- Cam follower on a hand lever: it runs in a slot and pushes a latch plate.
- Two per module, 200,000 a year.
- Datum: the inner face of the lever's leg; mm, inward positive.
- Leg: 0.6 sheet, from −0.6 to 0, with a 1.35 hole. The pin must stay fixed in it. On its pivots the leg can shift 0.1 inward or outward, and the pin goes with it.
- Latch plate: 0.4 sheet at 0.1–0.5, with a slot 1.4 wide, already in place when the pin is fitted from outside.
- A casting wall stands at 0.75; the pin must not rub on it.
- Outside, free to −1.75.
- At the end of the swing the slot's wall pushes on the pin with 30 N, across its axis.

The latch plate is already behind the leg, so the pin goes in blind and no tool can support its inner end. All the pressing force must therefore pass through the head and the neck.

The running end is 1.3 across. It slips through the 1.35 hole untouched and has 0.1 of play in the slot. Behind it, a knurled neck of 1.43 bites into the leg, and a 1.8 head, 0.45 high, stops the pin at depth. The running end is 0.55 long: it passes right through the plate and ends 0.2 short of the wall. When the leg shifts inward by its 0.1 of play, the pin is still 0.1 clear; at 0.65 long it would touch the wall.

In shear, 30 N on 1.33 mm² is 23 MPa. Less its 0.1 chamfer, the running end bears over 0.35 of the plate's edge: 30 / (1.3 × 0.35) = 66 MPa. With the leg shifted outward, it still bears over 0.25: 30 / (1.3 × 0.25) = 92 MPa. All three are small for stainless 304.

The pin is headed in one blow from wire of the running end's size, and the knurl is rolled.

The model, in FreeCAD:

```python
"""Drive pin. Pressed through the lever's leg into the latch plate's slot, up to its head; nothing bears on its running end meanwhile.
z = 0 is the leg's inner face, and z runs outward, against the brief's sign."""

import FreeCAD as App
import Part
from FreeCAD import Vector

BAIL_SHEET = 0.6
DRIVE_HEAD = 1.8
PIN_HEAD_H = 0.45
DRIVE_D = 1.3
DRIVE_L = 0.55  # stays 0.1 clear of the wall when the leg shifts inward
DRIVE_KNURL = 1.43


def pin_head(d, z):
    """The outline of a pin's head with broken edges, from z up to the axis."""
    return [(d / 2, z), (d / 2, z + PIN_HEAD_H - 0.15), (d / 2 - 0.15, z + PIN_HEAD_H), (0, z + PIN_HEAD_H)]


DRIVE_PROFILE = [(0, -DRIVE_L), (DRIVE_D / 2 - 0.1, -DRIVE_L), (DRIVE_D / 2, 0.1 - DRIVE_L), (DRIVE_D / 2, 0),
                 (DRIVE_KNURL / 2, 0.1), (DRIVE_KNURL / 2, BAIL_SHEET), *pin_head(DRIVE_HEAD, BAIL_SHEET)]

outline = Part.makePolygon([Vector(x, 0, z) for x, z in DRIVE_PROFILE + DRIVE_PROFILE[:1]])
result = Part.Face(outline).revolve(Vector(0, 0, 0), Vector(0, 0, 1), 360)
Part.show(result)
```
